- Floor of a small racing quadcopter; everything else is built up on it. 2,000 a year.
- Datum: craft centre, nose toward -y.
- Four arms, 12 mm wide at the root, lie on it at 45° to the nose. M3 screws pass up through floor and arms on a 30.5 mm square, with one more at the centre.
- Eight M3 standoffs, 5 mm across, stand at (±11.9, -69.6), (±12.5, ±25) and (±9.5, 65.5).
- Two upright camera plates, 2 mm thick, have inner faces 21.8 mm apart. Each has 5.2 mm long tabs pointing down at y -31.5 and -63.3.
- M2 screws with 3.8 mm heads, on a 20 mm square in a plate above the arms, are fitted from below.
- In a crash an arm's inner end, about 2 mm from the centre, presses down with some 460 N.
- Radio gear is tied down behind the arms. Grass, gravel, damp.

One full-length floor ties the arms, standoffs and camera together without a joint. I rout it from 2 mm carbon fibre sheet, about 151 x 48 mm.

Lobes run out about 30 mm along each arm to support its root; elsewhere the plate narrows to a spine. Thirteen 3.2 mm holes take the M3 screws. The crash load at an arm's inner end lands partly over the centre screw's 5.7 mm head, which holds the sheet up there. Four 4.2 mm holes let the M2 heads and their driver through.

The tab slots measure 2.1 x 5.24 mm. Their 0.1 mm of side play lies outboard, so the inner walls keep the 21.8 mm spacing. Relieved corners admit square tabs. Only 1.4 mm of sheet is left outside those reliefs, and 1.1 mm outside the nose screw holes, the thinnest edge in the plate.

Diamond and triangular windows save mass and take cable ties. Their corner radii are 1.1 mm or more, so a 2 mm cutter can make them. A routed carbon edge cuts hands and cable ties, so I have all rims broken by 0.2 mm on both faces after routing; the model doesn't draw this break.

The model, in build123d:

```python
"""Bottom plate. The floor from nose to tail, under the arms."""

from build123d import *

PLATE_T = 2
EDGE_BREAK = 0.2  # on all rims, both faces, for hands and cable ties; cut after routing but not drawn
M3_CLEAR = 3.2
LARGE_STACK = 30.5
SMALL_STACK = 20
M2_HEAD_PASS = 4.2  # in the floor: with the arm drawn out, screw and driver go in through it
NOSE_X, NOSE_Y = 11.9, -69.6
INNER_X, INNER_Y = 12.5, 25
TAIL_X, TAIL_Y = 9.5, 65.5
CAMERA_W = 21.8
CAMERA_X = (CAMERA_W + PLATE_T) / 2
TAB_YS = (-31.5, -63.3)
TAB_L = 5.2
TAB_END_PLAY = 0.04  # a push fit along the slot
TAB_SIDE_PLAY = 0.1  # for the sheet's thickness; it lies outboard, and the camera's screws draw the tabs against the inner walls
SLOT_RELIEF_R = 0.6  # lets a square tab into a routed slot
WAIST = (15.6, 0, 21)
LOBE = [(22.4, 13.7, 3), (24.1, 15, 2.5), (24.1, 18.2, 2.5)]
FLOOR_HALF_W = 14.6
FLOOR_NOSE = [(0, -70.5, 10), (10.6, -76, 4.5), (FLOOR_HALF_W, -72.6, 3), (FLOOR_HALF_W, -48, 100)]
FLOOR_SHOULDER = [(15.5, 32, 12), (18.2, 26, 10)]
FLOOR_TAIL = [(13.6, 46, 100), (13, 67.6, 3.5), (7.2, 70.6, 8), (0, 79, 6)]  # pointed
FRONT_DIAMOND = [(0, -39.3, 1.5), (6.9, -27.8, 3.5), (0, -22.9, 2.5)]
REAR_DIAMOND = [(0, 19.4, 3.5), (7.8, 25.3, 3.2), (0, 39.4, 1.8)]
FRONT_TRIANGLE = [(2.2, -48, 1.5), (6.6, -56.5, 1.5), (9.5, -56.5, 1.2), (9.5, -40.3, 2.2), (6, -40.3, 1.5)]
REAR_TRIANGLE = [(1.7, 45.5, 1.1), (8.2, 35, 1.5), (10.6, 35, 1.1), (8.5, 54.5, 1.1), (6.3, 54.5, 1.1)]
NOSE_WINDOW = [(6.9, -67.7, 1.4), (0, -55.3, 1.8)]
TAIL_WINDOW = [(0, 52.5, 1.8), (6, 64.8, 1.8), (0, 65.9, 12)]
STANDOFF_SPOTS = [(side * x, y) for x, y in ((NOSE_X, NOSE_Y), (INNER_X, -INNER_Y), (INNER_X, INNER_Y), (TAIL_X, TAIL_Y)) for side in (-1, 1)]
ARM_SIDES = ((1, -1), (1, 1), (-1, 1), (-1, -1))  # front right, rear right, rear left, front left
CLAMP_SPOTS = [(x * LARGE_STACK / 2, y * LARGE_STACK / 2) for x, y in ARM_SIDES] + [(0, 0)]
TAB_SPOTS = [(side * (CAMERA_X + TAB_SIDE_PLAY / 2), y) for y in TAB_YS for side in (-1, 1)]


def across_y(corners):
    """The same corners on the other side of the y axis, in the opposite order."""
    return [(-x, y, r) for x, y, r in reversed(corners) if x]


def across_x(corners):
    """The same corners on the other side of the x axis, in the opposite order."""
    return [(x, -y, r) for x, y, r in reversed(corners) if y]


def symmetric(half):
    """A right half and its mirror image."""
    return half + across_y(half)


def rounded(corners):
    """A face inside straight edges, each corner with its own radius."""
    with BuildSketch() as sketch:
        with BuildLine():
            Polyline([(x, y) for x, y, _ in corners], close=True)
        make_face()
        for x, y, radius in corners:
            if radius:
                fillet(sketch.vertices().sort_by_distance((x, y, 0))[0], radius)
    face = sketch.face()
    return face if face.normal_at().Z > 0 else -face


def tab_slot():
    """The slot for one tab, its corners relieved so that a square tab enters."""
    width, length = PLATE_T + TAB_SIDE_PLAY, TAB_L + TAB_END_PLAY
    inset = 1.3 * SLOT_RELIEF_R
    with BuildSketch() as sketch:
        Rectangle(width, length)
        with GridLocations(width - inset, length - inset, 2, 2):
            Circle(SLOT_RELIEF_R)
    return sketch.sketch


def cage_windows():
    """The diamonds, triangles and tab slots."""
    windows = [symmetric(FRONT_DIAMOND), symmetric(REAR_DIAMOND), FRONT_TRIANGLE, across_y(FRONT_TRIANGLE), REAR_TRIANGLE, across_y(REAR_TRIANGLE)]
    faces, slot = [rounded(window) for window in windows], tab_slot()
    with BuildSketch() as sketch:
        add(faces)
        with Locations(TAB_SPOTS):
            add(slot)
    return sketch.sketch


rear = LOBE + FLOOR_SHOULDER[::-1]
outline = rounded(symmetric(FLOOR_NOSE + across_x(rear) + [WAIST] + rear + FLOOR_TAIL))
windows = [cage_windows(), rounded(symmetric(NOSE_WINDOW)), rounded(symmetric(TAIL_WINDOW))]
with BuildPart() as plate:
    with BuildSketch():
        add(outline)
        add(windows, mode=Mode.SUBTRACT)
    extrude(amount=PLATE_T)
    with Locations(STANDOFF_SPOTS + CLAMP_SPOTS):
        Hole(M3_CLEAR / 2)
    with GridLocations(SMALL_STACK, SMALL_STACK, 2, 2):
        Hole(M2_HEAD_PASS / 2)

result = plate.part
```
